Design the bracket that ties a column's tilt cylinder to a cross beam; two stand side by side, 50 mm apart, with the cylinder's eye between them. The beam is a box 203.2 mm high and 152.4 mm deep, with 12.7 mm walls and 25.4 mm outer corner radii. Taking the middle of its front face as datum, the pin, turned to 49.75 mm for 50 mm holes, sits 99.8 mm in front and 21.1 mm above. The cylinder rises away from the beam at 17 to 23° to the horizontal. At peak pressure each bracket takes 98 kN of push or 67 kN of pull. The yearly need is 100, for a machine that works in wet rock dust.

A lug welded only to the front face would bend a 12.7 mm wall. This plate instead wraps the beam like a C and leads the force into the top and bottom walls. Its arms reach 123 mm back, 22 mm deep at the front corner and tapering to 12 mm. The opening follows the beam's corner radii with 1.6 mm to spare on the height, for the scatter of plasma cutting.

I use 19.05 mm S355, which welds readily to the beam. The pin bears at 98,000 / (50 × 19.05) = 103 MPa. A 55 mm radius leaves 30 mm of metal round the hole, so 67 kN of pull shears it at about 59 MPa. The line of force meets the beam within about 20 mm of mid-height, which loads both arms nearly alike. The hole is drilled, and each pair is welded on a mandrel so that the pin passes through both.

The part in CadQuery (millimetres):

```python
"""Tilt anchor. It spans the fork beam, and leads the cylinder's force into its top and bottom walls. x = 0 on the beam's front, y = 0 at its middle."""

import math
import cadquery as cq

T19 = 19.05
BEAM = (177.8, 177.8, 9.525)
SLEEVE = (203.2, 203.2, 11.112)
FORK_BEAM = (152.4, 203.2, 12.7)
CUT_GAP = 1.6
NEAR_JACK_Z = 240
NOSE_Z = NEAR_JACK_Z + BEAM[1] / 2
PIN_D = 50
TILT_FOOT = (770, 350)
BOOM_START = 1.5 * SLEEVE[0]
BOOM_L = 565


def polar(r, degrees, centre=(0, 0)):
    return centre[0] + r * math.cos(math.radians(degrees)), centre[1] + r * math.sin(math.radians(degrees))


def bearing_of(a, b):
    return math.degrees(math.atan2(b[1] - a[1], b[0] - a[0]))


def lobes(*circles):
    """An outline laid anticlockwise round circles (x, y, radius)."""
    normals = [bearing_of(a, b) - math.degrees(math.acos((a[2] - b[2]) / math.dist(a[:2], b[:2]))) for a, b in zip(circles, circles[1:] + circles[:1])]
    spans = [(a, a + (b - a) % 360 / 2, b) for a, b in zip(normals[-1:] + normals[:-1], normals)]
    outline = cq.Workplane("XY").moveTo(*polar(circles[-1][2], normals[-1], circles[-1]))
    for c, span in zip(circles, spans):
        start, middle, end = (polar(c[2], a, c) for a in span)
        outline = outline.lineTo(*start).threePointArc(middle, end)
    return outline.close()


pin, half = (TILT_FOOT[0] - BOOM_START - BOOM_L, TILT_FOOT[1] - NOSE_Z), (FORK_BEAM[1] + CUT_GAP) / 2

plate = lobes((*pin, 55), (10, 10 - half, 32), (115, -half - 4, 8), (115, half + 4, 8), (10, half - 10, 32)).extrude(T19)
window = (
    cq.Workplane("XY")
    .box(FORK_BEAM[0], 2 * half, T19, centered=(False, True, False))
    .edges("|Z")
    .fillet(2 * FORK_BEAM[2])
)
pin_hole = cq.Workplane("XY").center(*pin).circle(PIN_D / 2).extrude(T19)

result = plate.cut(window).cut(pin_hole)
```
